Needed: one piece a year that joins a camera head to its tilt servo on top of a robot's mast. Sizes run from the tilt axis, which is level, and from the outer face of the servo's horn, with the head looking straight ahead.

- Horn: 20 mm disc with M3 threads 7 mm from the axis, in front of it and behind it.
- Head: a box whose front face is 42 mm ahead of the axis and whose top is 5 mm below it. It extends to both sides of the horn's face.
- Two M3 holes in the head's front, 19 mm below the axis, 11 and 27 mm from the horn's face on the servo's side.
- The head and its payload weigh 0.3 kg together. The load acts up to 64 mm from the axis and 19 mm to the servo's side of the horn's face.
- Both turn together through 170 degrees.

The horn's face and the head's front are at right angles, and the head's top lies in between. So the arm runs forward above the head, then turns a corner and hangs down in front of it. One laser-cut blank of 2 mm 5052-H32 with a single fold does this.

The strip stands on edge, from 11 mm above the axis to 4 mm below, which leaves 1 mm over the head. On edge its modulus is 2 x 15² / 6 = 75 mm³. The load of 3 N at 64 mm gives 190 N mm, or 2.6 MPa. Its 19 mm offset also twists the strip with 57 N mm, about 3 MPa. With the head looking up, the same 57 N mm bends the strip flat, at 6 MPa. All are small.

Around the horn the end widens to a radius of 11 mm and takes two 3.4 mm holes. The flange lies on the head's front and ends 6 mm below its holes' centres.

CAD program (FreeCAD, mm):

```python
"""Tilt arm. Lies on the horn at z = 0; x runs forward, y up, and the flange hangs before the head."""

import math

import FreeCAD as App
import Part
from FreeCAD import Vector

M3_CLEAR = 3.4
SHEET, BEND_R = 2, 2
HORN_Z = 12
HORN_T = 2.5
HORN_HOLE = 7
HORN_TOP = HORN_Z + HORN_T
PIVOT = (-112, 81.5, 866)
HEAD_T = 20
HEAD_BACK = 22
HEAD_DROP = 5
HEAD_Y = 77
ARM_HOLES, ARM_HOLE_DROP, ARM_REACH, ARM_TOP = (-8, 8), 14, 34, 11
ARM_FLANGE, HEAD_Z = (29, 21), HEAD_Y - PIVOT[1] - HORN_TOP
X = Vector(1, 0, 0)
Y = Vector(0, 1, 0)
Z = Vector(0, 0, 1)


def bent_section(a, b):
    """An angle with legs a and b along x and y from its outer corner."""
    c = SHEET + BEND_R  # both bends share the centre (c, c)
    inner = c - BEND_R * math.sqrt(0.5)
    outer = c - (BEND_R + SHEET) * math.sqrt(0.5)
    edges = [
        Part.LineSegment(Vector(c, 0, 0), Vector(a, 0, 0)),
        Part.LineSegment(Vector(a, 0, 0), Vector(a, SHEET, 0)),
        Part.LineSegment(Vector(a, SHEET, 0), Vector(c, SHEET, 0)),
        Part.Arc(Vector(c, SHEET, 0), Vector(inner, inner, 0), Vector(SHEET, c, 0)),
        Part.LineSegment(Vector(SHEET, c, 0), Vector(SHEET, b, 0)),
        Part.LineSegment(Vector(SHEET, b, 0), Vector(0, b, 0)),
        Part.LineSegment(Vector(0, b, 0), Vector(0, c, 0)),
        Part.Arc(Vector(0, c, 0), Vector(outer, outer, 0), Vector(c, 0, 0)),
    ]
    return Part.Face(Part.Wire([e.toShape() for e in edges]))


front, low = HEAD_BACK + HEAD_T, HEAD_DROP - 1
section = bent_section(front + SHEET, ARM_REACH + SHEET)
section.Placement = App.Placement(
    Vector(front + SHEET, ARM_TOP, SHEET), App.Rotation(-X, -Z, -Y, "ZXY")
)
part = section.extrude(-Y * (ARM_TOP + low))
disc = Part.makeCylinder(ARM_TOP, SHEET)
flange = Part.makeBox(
    SHEET, ARM_FLANGE[1], ARM_FLANGE[0], Vector(front, -low - ARM_FLANGE[1], -ARM_REACH)
)
part = part.fuse(disc).fuse(flange).removeSplitter()

holes = [
    Part.makeCylinder(M3_CLEAR / 2, SHEET + 2, Vector(x, 0, -1), Z)
    for x in (-HORN_HOLE, HORN_HOLE)
]
holes += [
    Part.makeCylinder(
        M3_CLEAR / 2, SHEET + 2, Vector(front - 1, -HEAD_DROP - ARM_HOLE_DROP, HEAD_Z + s), X
    )
    for s in ARM_HOLES
]
for hole in holes:
    part = part.cut(hole)

result = part.removeSplitter()
Part.show(result)
```
